A rover's main switch, two fuse holders and charging socket are worked from behind, through a notch in its removable rear wall. They need a mount that stays on the chassis when the wall comes off. Two are made a year.

Datum: the floor at z = 0, and a plane 0.5 mm inside the rear wall at x = 0, with x pointing into the rover.

- Notch: 92 mm wide and 38 mm high from the floor, centred on y = 0. It should be closed from behind.
- Centres, all at z = 24: socket (M8) at y = -37, fuse holders (M12) at -19 and 2, switch (M12) at 29.
- Floor screws: 2.9 mm, at x = 16, y = ±49.
- A deck lies 45 mm above the floor. One circuit board starts at y = -64, and another at x = 25.5, beyond y = 48.
- Pushing in a plug or working the switch may take 40 N.

The controls need a thin, stiff panel that stands on its own foot. One bend in 2 mm 5052-H32 aluminium gives both; it is laser-cut and then deburred.

The upright is 110 mm wide and 42 mm high. It overlaps the notch by 9 mm on each side and 4 mm above, and still passes under the deck. The rear wall carries no wires and comes straight off.

A 40 N push at 24 mm height is 960 N mm at the bend. Over 110 x 2 mm that is 960 / (110 × 2² / 6) = 13 MPa, so 2 mm is ample.

The foot is 24 mm deep, with a 3.4 mm hole near each end, outside the row of controls, where a screwdriver can reach. The panel holes are 0.3 mm over their threads: 8.3 mm for the socket and 12.3 mm for the rest. The free corners are rounded to 3 mm.

CAD program (CadQuery, mm):

```python
"""Switch plate. x = 0 is its outer face, z = 0 the floor."""

import cadquery as cq


def both_sides(points):
    return [(x, side * y) for x, y in points for side in SIDES]


SIDES = (-1, 1)  # right, left
PLY = 8  # plywood sheet; the floor's top lies two sheets above BASE_Z
CLEAR = {2.5: 2.9, 3: 3.4, 4: 4.5}  # clearance hole by screw
BASE_Z = 75
BASE_TOP = BASE_Z + PLY
FLOOR_TOP = BASE_TOP + PLY
SWITCH_W, SWITCH_H, SWITCH_FOOT, SWITCH_T, SWITCH_BEND, SWITCH_CORNER = 110, 42, 24, 2, 2, 3  # the plate stands on the floor, behind a notch in the rear wall
SWITCH_Z = 115
SWITCH_FOOT_HOLES = both_sides([(16, 49)])
CHARGE_Y, CHARGE_FUSE_Y, FUSE_Y, MAIN_Y = -37, -19, 2, 29
BUSH_THREAD = 12
JACK_THREAD = 8
PANEL_PLAY = 0.3
SWITCH_HOLES = [(CHARGE_Y, JACK_THREAD + PANEL_PLAY), *((y, BUSH_THREAD + PANEL_PLAY) for y in (CHARGE_FUSE_Y, FUSE_Y, MAIN_Y))]


def angle_section(first_leg, second_leg, thickness, bend):
    """An angle with its outer corner at the origin and its legs along +x and +z."""
    outer = bend + thickness
    return (
        cq.Workplane("XZ")
        .moveTo(outer, 0)
        .lineTo(first_leg, 0)
        .lineTo(first_leg, thickness)
        .lineTo(outer, thickness)
        .tangentArcPoint((thickness, outer), relative=False)
        .lineTo(thickness, second_leg)
        .lineTo(0, second_leg)
        .lineTo(0, outer)
        .tangentArcPoint((outer, 0), relative=False)
        .close()
    )


section = angle_section(SWITCH_FOOT, SWITCH_H, SWITCH_T, SWITCH_BEND)
plate = (
    section.extrude(SWITCH_W / 2, both=True)
    .edges("(|X and >Z) or (|Z and >X)")
    .fillet(SWITCH_CORNER)
)
plate = plate.cut(
    cq.Workplane("XY").pushPoints(SWITCH_FOOT_HOLES).circle(CLEAR[3] / 2).extrude(SWITCH_T)
)
for y, d in SWITCH_HOLES:
    plate = plate.cut(
        cq.Workplane("YZ").center(y, SWITCH_Z - FLOOR_TOP).circle(d / 2).extrude(SWITCH_T)
    )

result = plate
```
